- Closes the front of a 34 kg battery drawer and gives the hand its hold.
- Datum, mm: y = 0 lies 1.21 in front of the cabinet's face (rear is +y), underside of the drawer z = 0, middle x = 0.
- It stands in a steel channel 200.08 wide inside, floor top at z 1.21, and is welded there. The lid's underside is at z 115.79.
- Two pegs on the floor, 2 in diameter and 0.6 high, at x ±70, y 8, give its place.
- Battery blocks, 195 wide and 94 high, bear on its rear face at y 16. A 3 g jolt pushes them forward with 820 N.
- A door closes 15 in front of the cabinet.
- Pull by hand: 200 N forward.
- Indoors; 3,000 a year.

With a door at 15 mm there is no room for a bow handle, so I make a pocket. Its back wall bears the blocks at y 16, and flanges run 25 forward to lips that stand 10.2 proud of the cabinet. Each lip is 21 high, which leaves over 70 between them for a hand.

The piece is laser cut and folded from 1.21 galvanised sheet, which welds to the channel. The lips end in open hems turned inward, which give the hand a round edge and spread the load sideways. At the lip's top bend 200 N gives 200 x 20 / (200 x 1.21² / 6) = 82 MPa over the full width. Behind the hem 19 remain for fingers.

Slots of 6 x 2.3 drop over the pegs. They fix the depth, while the channel's walls fix the sides. Top and bottom are alike, so it can't go in upside down. How far the flat wall bulges under a jolt is to be tested.

CAD program (OpenSCAD, mm):

```openscad
// Front pull. Its origin is the centre of the back wall's rear face: x 0, y 16, z 58.5 from the brief's datum.

$fn = 96;
eps = 0.01;

T = 1.21;  // galvanised sheet
R = 1.0;   // inner bend radius
BEND = T + R;
W = 202.5;
H = 117;
INNER_W = W - 2 * T;
INNER_H = H - 2 * T;
PEG_HOLE = 2.3;
PULL_PROUD = 9;
PULL_DEEP = 25;
LIP = 21;
PULL_Y = PULL_DEEP - PULL_PROUD;
HEM = 6;
// half-shears in the floor place the pull for welding
PULL_PEG_X = 70;
PULL_PEG_Y = 8;
PULL_SLOT = 6;

// where the bends round the back wall begin
PAN_X = INNER_W / 2 - BEND;
PAN_Z = INNER_H / 2 - BEND;

HEM_X = PAN_X + 0.5;
HEM_Z = INNER_H / 2 - LIP + BEND;
LIP_END = HEM_Z + 0.3;  // the lip is full width down to here; its hem passes between the sides

front = -PULL_DEEP;

// A box between three pairs of coordinates.
module span(x, y, z) {
    translate([x[0], y[0], z[0]])
        cube([x[1] - x[0], y[1] - y[0], z[1] - z[0]]);
}

// A rectangle from the origin, with that one corner rounded.
module rounded(a, b, r) {
    hull() {
        translate([r, r]) circle(r);
        translate([r, 0]) square([a - r, b]);
        translate([0, r]) square([a, b - r]);
    }
}

// Profile of a bent sheet: outer corner at the origin, legs along +x and +y.
module folded(a, b) {
    difference() {
        rounded(a, b, BEND);
        translate([T, T]) rounded(a, b, R);
    }
}

// Profile of the hem, around the centre of its curl.
module hem() {
    difference() {
        hull() {
            circle(BEND);
            translate([-BEND, 0]) square([2 * BEND, HEM]);
        }
        hull() {
            circle(R);
            translate([-R, 0]) square([2 * R, HEM + eps]);
        }
    }
}

// Extrudes a profile drawn in y and z from the middle out to x.
module across(x) {
    translate([-eps, 0, 0])
        rotate([90, 0, 90])
            linear_extrude(x + eps) children();
}

// A quarter of an end wall with its back on y = 0, and flanges toward -y.
module pan_quarter(x, side, top) {
    translate([0, 0, -eps])
        linear_extrude(PAN_Z + eps)
            translate([x, 0]) rotate(180) folded(x + eps, side);
    across(x - BEND)
        translate([0, INNER_H / 2]) rotate(180) folded(top, INNER_H / 2 + eps);
}

module slot(length, width) {
    hull()
        for (side = [-1, 1])
            translate([side * (length - width) / 2, 0]) circle(d = width);
}

module pull_quarter() {
    difference() {
        union() {
            difference() {
                pan_quarter(INNER_W / 2, PULL_DEEP, PULL_Y + 1);
                span([PAN_X, W], [front - eps, front + T + 0.3], [LIP_END - 0.3, H]);
            }
            across(INNER_W / 2)
                translate([front, INNER_H / 2])
                    mirror([0, 1]) folded(PULL_PROUD - 0.5, INNER_H / 2 - LIP_END);
            across(HEM_X)
                translate([front + BEND, HEM_Z]) hem();
        }
        translate([PULL_PEG_X, PULL_PEG_Y - PULL_Y, INNER_H / 2 - T - eps])
            linear_extrude(T + 2 * eps) slot(PULL_SLOT, PEG_HOLE);
    }
}

union() {
    for (i = [0, 1], j = [0, 1])
        mirror([i, 0, 0]) mirror([0, 0, j]) pull_quarter();
}
```
